Below the drum's mouth, a stir-fry machine's head needs a cover that catches drips. When the head tips forward to pour, a burner stands in this cover's way, so it must give way and return by its own weight.

From the centre of its 4 mm pivot rod (y up, z forward, head's frame):
- Side walls at x ±174, with a 0.8 mm washer on the rod against each.
- 3 mm pins stand out 4.5 mm from the walls, 10 mm behind the rod. They must limit the swing to 70°.
- The fixed front above ends at y 7, in a plane at z 9.
- Fixed panels to each side fold at (-8, 9) and (-37, -20), then run back. The cover should lie flush with them at rest.
- Assume that it gets 200 K hotter than the walls.
- The head cooks with its mouth 23° or 41° up, so y leans back from plumb by as much.
- Grease, water, degreaser. 600 a year.

Free movement when hot sets the width. Over 344 mm, stainless grows 344 × 17e-6 × 200 = 1.2 mm. The ends stand 1.2 mm off each washer, 2.4 in all, so the flap can't jam.

Its strip follows the folds of the panels beside it: 13 mm upright, a 41 mm slope, then a 12 mm return that stiffens the lower edge. A 2 mm gap to the front above is too small. As the flap swings, its top edge, √(5² + 9²) = 10.3 mm from the rod's centre, rises behind the front, a 1 mm sheet whose inner edge is √(7² + 8²) = 10.6 mm from it. That leaves 0.3 mm, which folding and welding can use up, so the flap may catch. A lower top edge on the flap wouldn't cure this, because at 70° the flap's face also comes within 0.3 mm of the front's inner edge. So the front's designer is asked to end it 1 mm higher, at y 8. Its inner edge is then √(8² + 8²) = 11.3 mm from the rod's centre, which leaves at least 1 mm all through the swing. The flap is drawn for that 3 mm gap.

An ear is folded back at each end, with a 4.3 mm hole for the rod. Round that hole runs an arc-shaped slot of 10 mm radius and 3.2 mm width. The fixed pin in it ends the swing both ways, so no separate stop is needed. The flap's centre of gravity lies 20 mm below the rod and 6.6 mm behind it, which is 18° back from y. With the mouth 23° up, plumb is 23° back, so the weight brings the flap back onto the pins. Its lever there is only 21 × sin 4.6° = 1.7 mm, against about 0.6 mm for friction on a clean rod. Burnt grease can leave the flap ajar, so the rod must be kept clean.

1 mm 304, cut by laser and folded, survives heat and cleaning without a coat that could flake into food.

CAD program (CadQuery, mm):

```python
"""Flap. Hangs on its rod, and swings clear of the burner when the head pours.

The origin lies on the head's tilt axis; the rod's centre is at y -152, z 220.
"""

import math
import cadquery as cq

SHEET = 1
PIVOT_Z = 1084
COOK_ANGLE = 23
LINER_X = 174
FACE, TAIL = 229, -100
LEDGE_Z, SILL_Z = 1158, 954  # both lie level while it cooks
BROW, CHIN, THROAT = (-160, FACE), (-189, 200), 101  # the nose's three corners
FLAP_TOP = -147  # the front above is to end 3 mm higher, so that the flap swings clear of it
FLAP_GAP = 2
FLAP_RETURN = 12
FLAP_PIVOT, FLAP_ROD_D, FLAP_SWING = (-152, 220), 4, 70
FLAP_STOP_R = 10
FLAP_STOP_D = 3
FLAP_EAR = 15
SIDES = (-1, 1)


def sin(degrees):
    return math.sin(math.radians(degrees))


def cos(degrees):
    return math.cos(math.radians(degrees))


def level(height, z):
    """The head's y at which a level line of the cooking pose crosses its z."""
    return (height - PIVOT_Z - z * sin(COOK_ANGLE)) / cos(COOK_ANGLE)


CHEEK_OUTLINE = [(level(LEDGE_Z, FACE), FACE), BROW, CHIN, (level(SILL_Z, THROAT), THROAT), (level(SILL_Z, TAIL), TAIL), (level(LEDGE_Z, TAIL), TAIL)]


def toward(start, end, distance):
    return cq.Vector(start) + (cq.Vector(end) - cq.Vector(start)).normalized() * distance


def behind(section, t):
    """The back of a sheet of thickness t whose show side lies to the left of the section."""
    ways = [(b - a).normalized() for a, b in zip(section, section[1:])]
    normals = [cq.Vector(way.y, -way.x) for way in ways]
    pairs = zip(section, normals[:1] + normals, normals + normals[-1:])
    return [point + (m + n) * (t / (1 + m.dot(n))) for point, m, n in pairs]


def corners(*points):
    """Selects the edges along x that pass through two points in y and z."""
    first, second = [cq.selectors.NearestToPointSelector((0, p.x, p.y)) for p in points]
    return first + second


def around_pivot(radius, degrees):
    return (FLAP_PIVOT[0] + radius * cos(degrees), FLAP_PIVOT[1] + radius * sin(degrees))


x, (_, brow, chin, throat, *_) = LINER_X - FLAP_GAP, CHEEK_OUTLINE
inner_r, outer_r = SHEET, 2 * SHEET

# The strip, bent at the chin and the brow
show = [toward(chin, throat, FLAP_RETURN), cq.Vector(chin), cq.Vector(brow), cq.Vector(FLAP_TOP, FACE)]
back = behind(show, SHEET)
flap = (
    cq.Workplane("YZ")
    .polyline(show + back[::-1])
    .close()
    .extrude(x, both=True)
    .edges(corners(*show[1:3]))
    .fillet(outer_r)
    .edges(corners(*back[1:3]))
    .fillet(inner_r)
)

# The top is narrower, from the start of the brow's bend, to make room for the ears' bends
bend = toward(brow, chin, outer_r * math.tan(math.radians(45) / 2))
for s in SIDES:
    flap = flap.cut(
        cq.Workplane("YZ", origin=(s * x, 0, 0))
        .polyline([(bend.x - 3, bend.y + 3), (bend.x + 3, bend.y - 3), (FLAP_TOP + 1, bend.y - 3), (FLAP_TOP + 1, bend.y + 3)])
        .close()
        .extrude(-s * outer_r)
    )

# The ears and their bends
y, z = FLAP_PIVOT
bend_x, bend_z = x - outer_r, FACE - outer_r
ear = [(FLAP_TOP, bend_z), (brow[0] + 3, bend_z), (brow[0] + 3, z - FLAP_EAR), (y + FLAP_EAR, z - FLAP_EAR), (y + FLAP_EAR, z + 2), (FLAP_TOP, z + 5)]
ear_bend = (
    cq.Workplane("XZ", origin=(0, FLAP_TOP, 0))
    .moveTo(bend_x, FACE)
    .threePointArc((bend_x + outer_r * cos(45), bend_z + outer_r * sin(45)), (x, bend_z))
    .lineTo(x - SHEET, bend_z)
    .threePointArc((bend_x + inner_r * cos(45), bend_z + inner_r * sin(45)), (bend_x, FACE - SHEET))
    .close()
    .extrude(FLAP_TOP - (brow[0] + 3))
)
side = cq.Workplane("YZ", origin=(x, 0, 0)).polyline(ear).close().extrude(-SHEET).union(ear_bend)
flap = flap.union(side).union(side.mirror("YZ"))

# The rod's holes and the stop's slots
start, end = -89.4, FLAP_SWING - 90.6  # ends the swing both ways
middle = (start + end) / 2
near, far = FLAP_STOP_R - (FLAP_STOP_D + 0.2) / 2, FLAP_STOP_R + (FLAP_STOP_D + 0.2) / 2
rod = cq.Workplane("YZ").moveTo(*FLAP_PIVOT).circle(FLAP_ROD_D / 2 + 0.15).extrude(x, both=True)
stop = (
    cq.Workplane("YZ")
    .moveTo(*around_pivot(near, start))
    .threePointArc(around_pivot(near, middle), around_pivot(near, end))
    .tangentArcPoint(around_pivot(far, end), relative=False)
    .threePointArc(around_pivot(far, middle), around_pivot(far, start))
    .tangentArcPoint(around_pivot(near, start), relative=False)
    .close()
    .extrude(x, both=True)
)

result = flap.cut(rod).cut(stop)
```
